An operator's console for a workshop machine needs the surface that carries the keyboard and closes the step between the cabinet below and the screen housing above. From the cabinet's front face, the floor and the centreline, the side walls' outer faces are 330 mm out, their edges run level at 878 high back to 202 mm and then upright to the screen housing's underside at 1,045; the front panel's upper edge is 878 high too, and its corners have a 22 mm outer radius. The keyboard's holder takes M5 screws 233 mm to either side, 90 mm back, a small blind takes M5 200 mm to either side, 973 high, and the keyboard's plug must pass through an 18 mm hole on the centreline, 899 high, which a split grommet then closes round the lead. It also bears an operator's forearms, about 100 N; we build 120 consoles a year.

Shelf and back wall are one sheet with one bend, so there is no seam behind the keyboard where dust and coffee could get in. The sheet is 2 mm DC01, laser-cut, 660 mm wide, 202 deep and 167 high over all. It lies on the edges of the side walls, covers them, and is welded there. The operator's arms press on the shelf's front edge, which rests on the front panel's upper edge; the upright part stiffens the rear edge.

The two front corners are rounded to 22 mm, to match the panel below. Clinch nuts M5 for the keyboard's holder and the blind are pressed in, because the space behind is closed later. The grommet's hole sits in the upright wall, just above the shelf, so the lead runs straight back from the keyboard. The whole is powder coated after welding, with the nuts masked.

The part in CadQuery (millimetres):

```python
"""Console shelf."""

import cadquery as cq

SHEET = 2
CLINCH_HOLE = 6.4
CONSOLE_HALF = 330
CONSOLE_CORNER = 20
SHELF_Z = 880
NECK_Y = 200
SCREEN_FOOT = (160, 1045)
KEYBOARD_Y = 90
KEYBOARD_SCREWS = 466
KEYBOARD_LEAD_Z = 899
GROMMET = 18
VALANCE_SCREWS = [(-200, 973), (200, 973)]

# Section of a folded sheet; the inside radius is one thickness.
shelf = (
    cq.Workplane("YZ")
    .moveTo(NECK_Y, SCREEN_FOOT[1])
    .lineTo(NECK_Y, SHELF_Z + SHEET)
    .tangentArcPoint((NECK_Y - SHEET, SHELF_Z), relative=False)
    .lineTo(0, SHELF_Z)
    .lineTo(0, SHELF_Z - SHEET)
    .lineTo(NECK_Y - SHEET, SHELF_Z - SHEET)
    .tangentArcPoint((NECK_Y + SHEET, SHELF_Z + SHEET), relative=False)
    .lineTo(NECK_Y + SHEET, SCREEN_FOOT[1])
    .close()
    .extrude(CONSOLE_HALF, both=True)
    .faces("<Y")
    .edges("|Z")
    .fillet(CONSOLE_CORNER + SHEET)
)

keyboard_holes = (
    cq.Workplane("XY", origin=(0, KEYBOARD_Y, SHELF_Z))
    .pushPoints([(-KEYBOARD_SCREWS / 2, 0), (KEYBOARD_SCREWS / 2, 0)])
    .circle(CLINCH_HOLE / 2)
    .extrude(-SHEET)
)
neck = cq.Workplane("XZ", origin=(0, NECK_Y, 0))
valance_holes = neck.pushPoints(VALANCE_SCREWS).circle(CLINCH_HOLE / 2).extrude(-SHEET)
lead_hole = neck.center(0, KEYBOARD_LEAD_Z).circle(GROMMET / 2).extrude(-SHEET)  # for the keyboard's plug

result = shelf.cut(keyboard_holes).cut(valance_holes).cut(lead_hole)
```
